- Keeps a camera cage from leaving a drone when its rubber damper lets go, and limits how far the cage sinks.
- Datum: underside of the frame plate, z up. Pushed in from below.
- Frame plate: the damper has a flange at each end; the lower one sits in the plate's underside, round an 8 mm hole. Under the two front pins an arm of the propeller guard passes, its top at z -1.2.
- Damper: hollow rubber, 17 mm tall from z 0. Bore 4.8 mm in both necks, up to z 4.3 and from 12.7; wider between, with coned ends from 4.3 to 4.9 and 12.1 to 12.7.
- Loose disc to be held at z 18.5: 3.2 mm high, bore narrowing upward from 4.2 to 3.6 mm, slit so that it springs.
- The cage moves 1.5 mm up and down, can sway sideways too, and must not rub in flight.
- In a crash the cage pulls with about 17 N; one pin may take it all.
- Outdoors; 8,000 a year.

In flight this pin should do nothing; in a crash it holds the cage. Polycarbonate is tough enough to snap together, and the pin is moulded lying in the parting face, so the neck under its barb needs no slide.

A 9 mm head bears under the damper, and cannot pass the plate's 8 mm hole even if the rubber is gone. It is 1 mm thick, which leaves 0.2 mm above the guard's arm. The shank fills the lower neck at 4.8 mm, and a 5.8 mm bead just above locks it there. Higher up it is 4.4 mm, 0.2 clear all round in the moving upper neck. If the cage sways further than that, the neck rubs on the shank; how far it sways is not known, so measure it on a flying sample before the mould is cut. A second 5.8 mm bead, topping out at z 11, meets that neck after 1.5 mm of fall.

The disc rests on a 4.4 mm shoulder at z 18.5, which catches its mouth by 0.1 mm all round, enough for its own weight. It sits round a 3.4 mm neck, under a 4.2 mm barb. At 17 N the neck sees 17 / 9.1 = 2 MPa. A hard blow can still force the soft neck over the bead.

CAD program (FreeCAD, mm):

```python
"""Retaining pin."""

import math

import FreeCAD as App
import Part
from FreeCAD import Vector

PLATE_T = 3.5
BOUNCE = 1.5
BULB_H = 10
BULB_WALL = 1.4
PIN_D, PIN_HEAD_D, PIN_HEAD_T, PIN_NECK_D, BARB_D, BARB_H = 4.4, 9, 1, 3.4, 4.2, 3.6
PIN_SHOULDER = 2 * PLATE_T + BULB_H + BOUNCE  # the cage rises until the dampers' flanges meet the discs
DAMPER_BORE, PIN_BEAD_D = 4.8, 5.8  # a bead holds the pin in the lower neck; the upper neck runs clear of the shank, and lands on a second bead at the end of its fall
DISC_HUB_H = 3.2

bead, buffer, barb = PLATE_T + BULB_WALL - 0.3, PLATE_T + BULB_H - BULB_WALL + 0.4 - BOUNCE, PIN_SHOULDER + DISC_HUB_H + 0.2

# rounded tip of the barb, tangent to its flank and its flat top
tip_r = 0.9
corner = Vector(0.9, 0, barb + BARB_H)
flank = Vector(BARB_D / 2, 0, barb + 0.6) - corner
flank.normalize()
setback = tip_r / math.tan(flank.getAngle(Vector(-1, 0, 0)) / 2)
tip_start = corner + flank * setback
tip_end = corner - Vector(setback, 0, 0)
tip_centre = tip_end - Vector(0, 0, tip_r)
outward = corner - tip_centre
outward.normalize()
tip = Part.Arc(tip_start, tip_centre + outward * tip_r, tip_end).toShape()

section = Part.makePolygon([
    tip_end,
    Vector(0, 0, barb + BARB_H),
    Vector(0, 0, -PIN_HEAD_T),
    Vector(PIN_HEAD_D / 2 - 0.1, 0, -PIN_HEAD_T),
    Vector(PIN_HEAD_D / 2, 0, 0),
    Vector(DAMPER_BORE / 2, 0, 0),
    Vector(DAMPER_BORE / 2, 0, bead - 0.3),
    Vector(PIN_BEAD_D / 2, 0, bead),
    Vector(PIN_BEAD_D / 2, 0, bead + 0.3),
    Vector(PIN_D / 2, 0, bead + 1.8),
    Vector(PIN_D / 2, 0, buffer - 1.5),
    Vector(PIN_BEAD_D / 2, 0, buffer - 0.4),
    Vector(PIN_BEAD_D / 2, 0, buffer),
    Vector(PIN_D / 2, 0, buffer + 0.3),
    Vector(PIN_D / 2, 0, PIN_SHOULDER),
    Vector(PIN_NECK_D / 2, 0, PIN_SHOULDER),
    Vector(PIN_NECK_D / 2, 0, barb),
    Vector(BARB_D / 2, 0, barb),
    Vector(BARB_D / 2, 0, barb + 0.6),
    tip_start,
])
pin = Part.Face(Part.Wire(section.Edges + [tip])).revolve(Vector(0, 0, 0), Vector(0, 0, 1), 360)

result = pin
Part.show(result)
```
